- Needed: 210,000 a year, seven for each sealed 2 V lead-acid cell.
- The part holds the negative plate's paste and carries its current up to a strap.
- Datum: plate centre x = 0; tops of the case's floor ribs z = 0.
- Floor ribs: four, about 2 mm wide, at x = ±24 and ±72. The plate stands on them with about 20 N.
- Separators: one on each face (a flat shim outside each end plate), 3.6 mm apart, 182 mm wide, from z = 0 to 477. Plate edges stay at least 5 mm inside their sides and 10 mm below their tops.
- Strap: from z = 489 to 499, with a slot centred on x = 63. The slot narrows upward from 26 x 4.6 to 25.3 x 3.9 mm. The joint is welded from above, flush with the top.
- Current: 1,500 A for 5 s over six positives, so 250 A for a plate between two of them.
- The maker casts metals but has no lead. First sets prove tools, fit and assembly; working plates follow elsewhere.

Without lead in the shop, I die cast the first grids in zinc. They prove the die and the fit, but store no charge and would not survive acid. Working grids need a lead alloy in the same shape.

The frame is 171 x 460 mm and fills the 3.6 mm between separators. Its 25 mm lug has about 89 mm², so 250 A gives 2.8 A/mm². The lug rises 34 mm to end flush with the strap.

Seven upright ribs and 19 cross wires divide the paste. The ribs are hexagons 3 mm thick and the wires are diamonds 2.4 mm thick, so both lie below the paste's surface. All are widest at the middle plane, as is the frame with its 6° of draft, so both die halves pull free. The window is therefore narrowest at mid-thickness, which keys the paste from either side.

Four toes, 18 mm wide and 5 mm high, stand on the floor ribs. They keep the frame's lower edge about 5 mm inside the separators' ends.

The part in CadQuery (millimetres):

```python
"""Negative grid. Here z = 0 is the top of the frame, 465 mm above the brief's datum."""

import math

import cadquery as cq

REST_TOP = 20
REST_PITCH = 48
RESTS = 4
PLATE_W = 171
LUG_W = 25
LUG_X = 63
GRID_DRAFT = 6
BAR_H = 12
TUBE_L = 450
FOOT_T = 3
NEG_T, FRAME_W, COLUMNS, ROWS, RIB_T, WIRE_T, TOE_W, TOE_H = 3.6, 4, 8, 20, 3, 2.4, 18, 5
SEP_ABOVE = 12
STRAP_T = 10
COMB_ROOM = 12  # over the separators, for the steel comb that backs and cools the welds
TUBE_TOP = REST_TOP + FOOT_T + TUBE_L
PLATE_TOP = TUBE_TOP + BAR_H
PLATE_H = PLATE_TOP - REST_TOP - TOE_H
STRAP_Z = PLATE_TOP + SEP_ABOVE + COMB_ROOM
STRAP_TOP = STRAP_Z + STRAP_T
LUG_H = STRAP_TOP - PLATE_TOP


def plate_blank(height, thickness, lug_x):
    """A slab that hangs from z = 0 with its lug above, drafted both ways from the middle plane."""
    toes = [((i - (RESTS - 1) / 2) * REST_PITCH, -height - TOE_H / 2) for i in range(RESTS)]
    outline = (
        cq.Sketch()
        .push([(0, -height / 2)])
        .rect(PLATE_W, height)
        .reset()
        .push([(lug_x, LUG_H / 2)])
        .rect(LUG_W, LUG_H)
        .reset()
        .push(toes)
        .rect(TOE_W, TOE_H)
        .reset()
        .clean()
        .vertices()
        .fillet(FRAME_W / 2)
        .reset()
    )
    return (
        cq.Workplane("XZ")
        .placeSketch(outline)
        .extrude(thickness / 2, taper=GRID_DRAFT)
        .mirror("XZ", union=True)
    )


def window():
    """The room inside a negative grid's frame."""
    height = PLATE_H - BAR_H - FRAME_W
    return (
        cq.Workplane("XZ", origin=(0, NEG_T / 2, 0))
        .center(0, -BAR_H - height / 2)
        .rect(PLATE_W - 2 * FRAME_W, height)
        .extrude(NEG_T / 2, taper=GRID_DRAFT)
        .mirror("XZ", union=True)
    )


def lattice():
    """Six-sided upright ribs and diamond cross wires, which lie below the paste's surface."""
    span, drop = PLATE_W - FRAME_W, PLATE_H - BAR_H
    ribs = (
        cq.Workplane("XY", origin=(0, 0, -FRAME_W / 2))
        .rarray(span / COLUMNS, 1, COLUMNS - 1, 1)
        .polygon(6, RIB_T / math.cos(math.pi / 6))
        .extrude(FRAME_W - PLATE_H)
    )
    wires = (
        cq.Workplane("YZ", origin=(-span / 2, 0, -BAR_H - drop / 2))
        .rarray(1, drop / ROWS, 1, ROWS - 1)
        .polygon(4, WIRE_T)
        .extrude(span)
    )
    return ribs.union(wires)


slab, room, wires = plate_blank(PLATE_H, NEG_T, LUG_X), window(), lattice()

result = slab.cut(room).union(wires)
```
